We need 48 cross members a year for the arms of a heavy-lift drone. Each is welded between two round aluminium tubes and carries a hose clamp.

Take the datum midway between the tubes, in the plane of their axes. The tubes are 35 mm in diameter, with their centres 93 mm to each side. Each closes toward the arm's tip by 3.2°.

The clamp's seat is flat and lies 10 mm above the datum. Its groove is 20.4 mm wide and straddles the member. One M6 screw passes down through the datum, square to the plane, with its nut below. A crush tube of 11 mm outside diameter, welded in, will take the screw's squeeze.

Allow 100 N from the hoses in a hard landing. Everything is outdoors and gets wet.

A clamp needs a flat seat that cannot roll, so I use square box section where a round tube would let it turn. A 20 × 20 × 2 mm box puts its top face on the seat and leaves 0.4 mm in the clamp's groove. The material is 6061-T6, which welds to the arm's tubes.

Strength is no problem. At the middle, with the screw hole taken out, 100 N gives 4.7 N m / 395 mm³ = 12 MPa.

The box is sawn from stock. Both ends are notched with a 35 mm hole saw, set to the tubes' 3.2° of closing, so that the weld gaps stay even. One 11.1 mm hole goes through top and bottom for the crush tube. Without that tube the M6 would dish the 2 mm walls and lose its tension.

The part in build123d (millimetres):

```python
"""Middle rung. The origin is on one round tube's axis, 93.2 mm from the datum; x runs through the datum to the other tube, z points up to the clamp, and the arm's tip is toward -y."""

import math
from collections import namedtuple
from build123d import *

UPPER_TUBE = (35, 2.5)
RUNG_BOX = (20, 20, 2)
SLEEVE_TUBES = {6: (11, 2), 8: (16, 3.5), 10: (18, 3.5)}  # welded through each box section that a screw clamps
POST = 340  # the airframe's corner posts stand at x, y = +-POST
RING_Z = 1305
HUB = 1240
ARM_RISE = 15
ROOT_R, ROOT_HALF, TIP_HALF = 535, 125, 57  # where the two round tubes start, from the drone's middle; half their spacing at the arm's root and tip
RUNGS = (585, 1078, 1392)
BUSH_D, BUSH_L = 36, 36  # the bush at the root end of each round tube
TIP_T = 8
MOTOR_Z = 1705
MOTOR_BEND = 40
MOTOR_BARREL = 85
X, Y, Z = Vector(1, 0, 0), Vector(0, 1, 0), Vector(0, 0, 1)
ORIGIN = Vector(0, 0, 0)
SIDES = (-1, 1)
LOW = (Align.CENTER, Align.CENTER, Align.MIN)
CUT = Mode.SUBTRACT


def sin(angle):
    return math.sin(math.radians(angle))


def cos(angle):
    return math.cos(math.radians(angle))


def tan(angle):
    return math.tan(math.radians(angle))


POST_R = POST * math.sqrt(2)
HUB_R = HUB * math.sqrt(2)
ROOT_Z = RING_Z + (ROOT_R - POST_R) * tan(ARM_RISE)
BARREL_WAY = Vector(-sin(MOTOR_BEND), 0, -cos(MOTOR_BEND))
MOTOR_AT = Vector(HUB_R, 0, MOTOR_Z)
TIP_BACK = MOTOR_AT + BARREL_WAY * (MOTOR_BARREL + TIP_T)
TIP_R = ROOT_R + (TIP_BACK - Vector(ROOT_R, 0, ROOT_Z)).dot(BARREL_WAY) / Vector(1, 0, tan(ARM_RISE)).dot(BARREL_WAY)


def along(at, way):
    return Plane(origin=at, z_dir=way).location


def rod(at, way, length, d, mode=Mode.ADD):
    """A boss or a bore."""
    with Locations(along(at, way)):
        Cylinder(d / 2, length, align=LOW, mode=mode)


def grid(width, length):
    return [Vector(i * width / 2, j * length / 2, 0) for i in SIDES for j in SIDES]


def ring(diameter, count, start=0):
    return [Vector(cos(start + 360 * k / count), sin(start + 360 * k / count), 0) * diameter / 2 for k in range(count)]


Tube = namedtuple("Tube", "stock start end ends holes up", defaults=((None, None), (), Z))  # an end sits on a Tube, lies on a face with that normal, or is square


def tube_plane(tube):
    way = (tube.end - tube.start).normalized()
    up = tube.up if abs(way.dot(tube.up)) < 0.99 else X
    return Plane(origin=tube.start, x_dir=way, z_dir=up - way * up.dot(way))


def own(plane, at, way):
    return plane.to_local_coords(at), (plane.to_local_coords(plane.origin + way)).normalized()


def notch(tube, k):
    """The hole saw's axis and diameter at end k, in the tube's own frame."""
    seat = tube.ends[k]
    way = (seat.end - seat.start).normalized()
    return (*own(tube_plane(tube), seat.start + way * ((tube.start, tube.end)[k] - seat.start).dot(way), way), seat.stock[0])


def saw_cut(tube, k):
    """Where the saw crosses the axis at end k, and the cut's normal into the tube. The ears of a notch in equal tubes are cut back."""
    inward, at = (X, -X)[k], (0, (tube.end - tube.start).length)[k]
    if isinstance(tube.ends[k], Vector):
        normal = own(tube_plane(tube), ORIGIN, tube.ends[k])[1]
        return at, normal * math.copysign(1, normal.dot(inward))
    if tube.ends[k] is None:
        return at, inward
    centre, way, d = notch(tube, k)
    outline = ring(tube.stock[0], 36) if len(tube.stock) == 2 else grid(*tube.stock[:2])
    slant, ears = inward.cross(way), []
    for point in outline:
        off = (Vector(at, point.X, point.Y) - centre).cross(way)
        half = off.dot(slant) / slant.dot(slant)
        ears.append(-half + math.sqrt(max(half ** 2 - (off.dot(off) - d * d / 4) / slant.dot(slant), 0)))
    back = round(d / 10) if tube.stock[0] == d else math.floor(min(ears) - 0.3)
    return at + back * inward.X, inward


def tube_bores(tube):
    """Notches and cross holes: a point of the axis, its direction and the diameter."""
    return [notch(tube, k) for k in (0, 1) if isinstance(tube.ends[k], Tube)] + [(*own(tube_plane(tube), at, way), d) for at, way, d in tube.holes]


SLEEVE_HOLE = {d: stock[0] + 0.1 for d, stock in SLEEVE_TUBES.items()}


def upper_at(r, side):
    return Vector(r, side * (ROOT_HALF + (TIP_HALF - ROOT_HALF) * (r - ROOT_R) / (TIP_R - ROOT_R)), ROOT_Z + (r - ROOT_R) * tan(ARM_RISE))


def bush_at(centre):
    return Tube((BUSH_D,), centre - Y * BUSH_L / 2, centre + Y * BUSH_L / 2)


ARM_UP = Vector(-sin(ARM_RISE), 0, cos(ARM_RISE))
UPPER = {side: Tube(UPPER_TUBE, upper_at(ROOT_R, side), upper_at(TIP_R, side), (bush_at(upper_at(ROOT_R, side)), BARREL_WAY)) for side in SIDES}
RUNG = [Tube(RUNG_BOX, upper_at(r, -1), upper_at(r, 1), (UPPER[-1], UPPER[1]), [(upper_at(r, 0), ARM_UP, SLEEVE_HOLE[6])], ARM_UP) for r in RUNGS]
tube = RUNG[1]

(start, start_normal), (end, end_normal) = saw_cut(tube, 0), saw_cut(tube, 1)
spare, wall = tube.stock[0], tube.stock[-1]
with BuildPart() as piece:
    with BuildSketch(Plane.YZ.offset(start - spare)):
        if len(tube.stock) == 2:
            Circle(tube.stock[0] / 2)
            Circle(tube.stock[0] / 2 - wall, mode=CUT)
        else:
            RectangleRounded(*tube.stock[:2], wall)
            Rectangle(tube.stock[0] - 2 * wall, tube.stock[1] - 2 * wall, mode=CUT)
    extrude(amount=end - start + 2 * spare)
    split(bisect_by=Plane(origin=X * start, z_dir=start_normal))
    split(bisect_by=Plane(origin=X * end, z_dir=end_normal))
    for at, way, d in tube_bores(tube):
        rod(at - way * 100, way, 200, d, CUT)

result = piece.part
```
